Please draw a small streamlined fairing for the underside of a tail boom. It is empty and carries only airflow at about 18 m/s and the knocks of handling.

The boom is a tube that tapers gently toward the tail. Where the fairing's middle sits it is 34 mm across, and it loses 6 mm of diameter over 210 mm of length. At that middle point the tube has one 6 mm hole in its underside, through a 1 mm wall, which you may use to place the part. Nothing else may be cut in the tube.

Keep within 90 mm of length, 30 mm of width and 20 mm below the tube. The aircraft is flown in dry weather and stands in the sun. We build 60 a year.

With no load to speak of, the part only has to fit a tapered tube and look smooth, so I print it in PA12. It comes out grainy and bare PA12 ages in the sun, so its outside is sanded and painted. Its upper side is cut to the boom's own taper with 0.1 mm left for glue, and it sits as a saddle without rocking.

The body is 80 mm long, 26 mm wide and reaches 17 mm below the tube, with both ends drawn in small. A peg of 5.8 mm stands up in the middle and enters the 6 mm hole by about 2 mm. It fixes the fairing along and round the boom while the glue sets, and reaches only 1 mm past the tube's wall. A lead lying on the bottom of the tube can touch it there, so the peg's rim is rounded with a file before bonding.

A slot-shaped hollow, 36 x 12 mm, takes weight out from the boom's side. It is open at the top, so the powder falls out before bonding.

CAD program (CadQuery, mm):

```python
"""Blister. A hollow saddle under the boom, located by a peg.

x runs toward the tail and z up. The boom's axis lies at z = 403, the fairing's middle and the boom's hole at x = 468.
"""

import math
import cadquery as cq

BOND = 0.1  # glue line between cut or printed faces
BOOM_Z = 403
BOOM_FROM = 212
BOOM_TO = 750
BOOM_D, BOOM_END_D, BOOM_TAPER = 36, 30, (400, 610)
BLISTER = ((428, 3, 384, 392, 388), (445, 10, 375, 396, 388), (468, 13, 369, 398, 388), (490, 10, 375, 396, 389), (508, 3, 385, 393, 389))
BLISTER_PEG = (468, 6)  # x, and the boom's hole
sin = lambda degrees: math.sin(math.radians(degrees))
cos = lambda degrees: math.cos(math.radians(degrees))


def curve(points, closed=False):
    return cq.Edge.makeSpline([cq.Vector(*p) for p in points], periodic=closed, parameters=list(range(len(points) + closed)))


def oval(x, half, bottom, top, mid):
    """A body's section across x."""
    points = []
    for k in range(24):
        across, up = sin(15 * k), -cos(15 * k)
        points.append((x, half * across, mid + (top - mid if up > 0 else mid - bottom) * up))
    return cq.Wire.assembleEdges([curve(points, closed=True)])


def faired(rows, count):
    """Rows at even steps along curves that pass through the given ones and never overshoot them."""
    steps = [math.hypot(b[0] - a[0], max(abs(v - u) for u, v in zip(a[1:], b[1:]))) ** 0.5 for a, b in zip(rows, rows[1:])]
    rates = [[(v - u) / h for u, v in zip(a, b)] for a, b, h in zip(rows, rows[1:], steps)]
    slopes = [rates[0], *([2 * p * q / (p + q) if p * q > 0 else 0 for p, q in zip(a, b)] for a, b in zip(rates, rates[1:])), rates[-1]]
    out = []
    for i in range(count):
        s, k = i * sum(steps) / (count - 1), 0
        while k < len(steps) - 1 and s > steps[k]:
            s, k = s - steps[k], k + 1
        t, h = s / steps[k], steps[k]
        out.append([(1 + 2 * t) * (1 - t) ** 2 * a + t * (1 - t) ** 2 * h * p + t * t * (3 - 2 * t) * b + t * t * (t - 1) * h * q for a, b, p, q in zip(rows[k], rows[k + 1], slopes[k], slopes[k + 1])])
    return out


def lofted(rows, count=14):
    return cq.Workplane(obj=cq.Solid.makeLoft([oval(*row) for row in faired(rows, count)]))


def boom_body(grown=0):
    """Along the boom's axis: parallel at both ends, tapered between."""
    stations = zip((BOOM_FROM, *BOOM_TAPER, BOOM_TO), (BOOM_D, BOOM_D, BOOM_END_D, BOOM_END_D))
    return (
        cq.Workplane("XZ", origin=(0, 0, BOOM_Z))
        .polyline([(BOOM_FROM, 0), *((x, d / 2 + grown) for x, d in stations), (BOOM_TO, 0)])
        .close()
        .revolve(360, (0, 0, 0), (1, 0, 0))
    )


x, hole = BLISTER_PEG
floor = BLISTER[2][2] + 7
pocket = cq.Workplane("XY", origin=(x, 0, floor)).slot2D(36, 12).extrude(BOOM_Z - floor)

peg_from = BLISTER[2][2] + 2
peg = (
    cq.Workplane("XY", origin=(x, 0, peg_from))
    .circle(hole / 2 - BOND)
    .extrude(BOOM_Z - BOOM_END_D / 2 - peg_from)
)

result = lofted(BLISTER).cut(boom_body(BOND)).cut(pocket).union(peg)
```
